Ballast for the drive end of a counterbalanced forklift, inside its electrical cabinet.

- At least 55 kg is wanted on each side of the truck. No piece may exceed 40 kg, for handling.
- Datum: truck centreline and load axle; x to the rear, y outward. It stands on a 25 mm steel deck.
- Room on each side: from the drive's mounting plate at y 270 to a floor frame at y 424; rearward to x 1,424. The frame cuts that corner at 45°, along x + y = 1,769. Electrical units reach back to x 1,131.
- Cables cross 280 mm above the deck.
- The deck has M16 threads at (1,180, 350) and (1,375, 320).
- A 7 mm sensor cable rises through the deck at (1,320, 375).
- The truck brakes at up to 2 m/s² and crosses floor joints.
- 160 a year.

The room is small and the mass is what counts, so the block fills the plan: 285 x 135 mm, with a 78 mm bevel that stays 5 mm off the floor frame's corner.

S235 plate does this at low strength, and flame cutting suits the thickness. One block of 240 mm would weigh about 65 kg, over the handling limit. I split it into two layers of 120 mm. Each is about 34,300 mm² x 120 mm x 7.85 g/cm³ = 32 kg, which makes 65 kg a side.

Two 17.5 mm holes pass long M16 screws through both layers into the deck. A 25 mm hole lets the 7 mm sensor cable up. All three are drilled, as they are too narrow to flame-cut through 120 mm. The faces are flat and the holes go straight through, so the same piece turned over fits the other side. Corners are rounded at 15 mm.

The model, in CadQuery:

```python
"""Deck weight. x and y are the brief's; z = 0 is the middle of the block's thickness."""

import cadquery as cq

CLEAR = {3: 3.4, 4: 4.5, 5: 5.5, 6: 6.6, 8: 9, 10: 11, 12: 13.5, 16: 17.5}
DECK_WEIGHT_X, DECK_WEIGHT_Y, DECK_WEIGHT_BEVEL, DECK_WEIGHT_T = (1135, 1420), (285, 420), 78, 120  # on the cabinet's floor
DECK_WEIGHT_SCREWS = [(1180, 350), (1375, 320)]
SCANNER_WAY = (1320, 375)

(x0, x1), (y0, y1), bevel = DECK_WEIGHT_X, DECK_WEIGHT_Y, DECK_WEIGHT_BEVEL
weight = (
    cq.Workplane("XY")
    .polyline([(x0, y0), (x1, y0), (x1, y1 - bevel), (x1 - bevel, y1), (x0, y1)])
    .close()
    .extrude(DECK_WEIGHT_T / 2, both=True)
    .edges("|Z")
    .fillet(15)
)
weight = (
    weight.faces(">Z")
    .workplane(origin=(0, 0, 0))
    .pushPoints(DECK_WEIGHT_SCREWS)
    .hole(CLEAR[16])
)
weight = (
    weight.faces(">Z")
    .workplane(origin=(0, 0, 0))
    .pushPoints([SCANNER_WAY])
    .hole(25)
)

result = weight
```
